To shift a cutting head's focus, the laser fibre's coupling must slide 2.5 mm up or down from its middle position without turning. The sliding piece guides it in the head's cap. From the cap's top face, upward positive, at the middle position: the cap has a 30 mm bore down to −32 mm, and an M5 locking screw enters from one side at −11 mm. A setting ring with M36 × 1 thread rests from 0 to 10 mm, and the coupling, also M36 × 1, is screwed on from 13 to 24 mm. The fibre ends at 27 mm, and its light spreads by 0.12 rad to each side. Dust must stay out. Coupling and plug weigh about 1 kg; 400 a year.

One M36 × 1 thread can serve both neighbours: the coupling is fixed on its upper end, and the setting ring moves the piece by 1 mm a turn. Because that thread is used again and again, I turn the socket from stainless steel 303 and passivate it.

The stem is 29.97 mm, a close sliding fit in the cap, and reaches 28 mm down to guide the coupling's weight. Its shoulder stands 2.5 mm above the cap and so limits the downward travel. An O-ring groove of 26.8 mm squeezes a 2 mm cord by a fifth and keeps dust out.

The keyway is 6 mm wide, 11 mm long and 1.5 mm deep. The M5 screw has 3 mm of travel each way in it, stops the socket from turning, and locks it when tightened. At the lower end, 55 mm from the fibre, the light is 13 mm wide, so an 18 mm bore clears it.

The part in CadQuery (millimetres):

```python
"""Fibre socket, at its middle position; z points up from the tip of the head's nozzle, and the cap's top face lies at z = 510."""

import cadquery as cq

EDGE = 0.5  # chamfer of turned edges
SLIP = 0.03
CAP_TOP = 510
FOCUS_D = 36
SOCKET_STEM = 30
SOCKET_START = 482
SOCKET_TOP = 534
SHOULDER = CAP_TOP + 2.5
FIBRE_BOLT_HEAD = -53.5  # under the head
FIBRE_BOLT_LENGTH = 40

# Threaded head and stem, with the bore for the fibre
head = (
    cq.Workplane("XY", origin=(0, 0, SHOULDER))
    .circle(FOCUS_D / 2)
    .extrude(SOCKET_TOP - SHOULDER)
    .faces("<Z")
    .edges()
    .chamfer(EDGE)
)
bore = (
    cq.Workplane("XY", origin=(0, 0, SOCKET_START))
    .circle(18 / 2)
    .extrude(SOCKET_TOP - SOCKET_START)
)
socket = (
    cq.Workplane("XY", origin=(0, 0, SOCKET_START))
    .circle((SOCKET_STEM - SLIP) / 2)
    .extrude(SHOULDER - SOCKET_START)
    .union(head)
    .cut(bore)
    .faces("<Z or >Z")
    .edges()
    .chamfer(EDGE)
)

# Groove around the stem
groove = (
    cq.Workplane("XY", origin=(0, 0, 485))
    .circle(26.8 / 2 + 4)
    .circle(26.8 / 2)
    .extrude(487.7 - 485)
)

# Milled slot for the end of the fibre bolt
slot_floor = FIBRE_BOLT_HEAD + FIBRE_BOLT_LENGTH
slot_top = -SOCKET_STEM / 2 - 0.5
slot = (
    cq.Workplane("YZ", origin=(slot_floor, 0, 499))
    .slot2D(11, 6, 90)
    .extrude(slot_top - 0.5 - slot_floor)
)

result = socket.cut(groove).cut(slot)
```
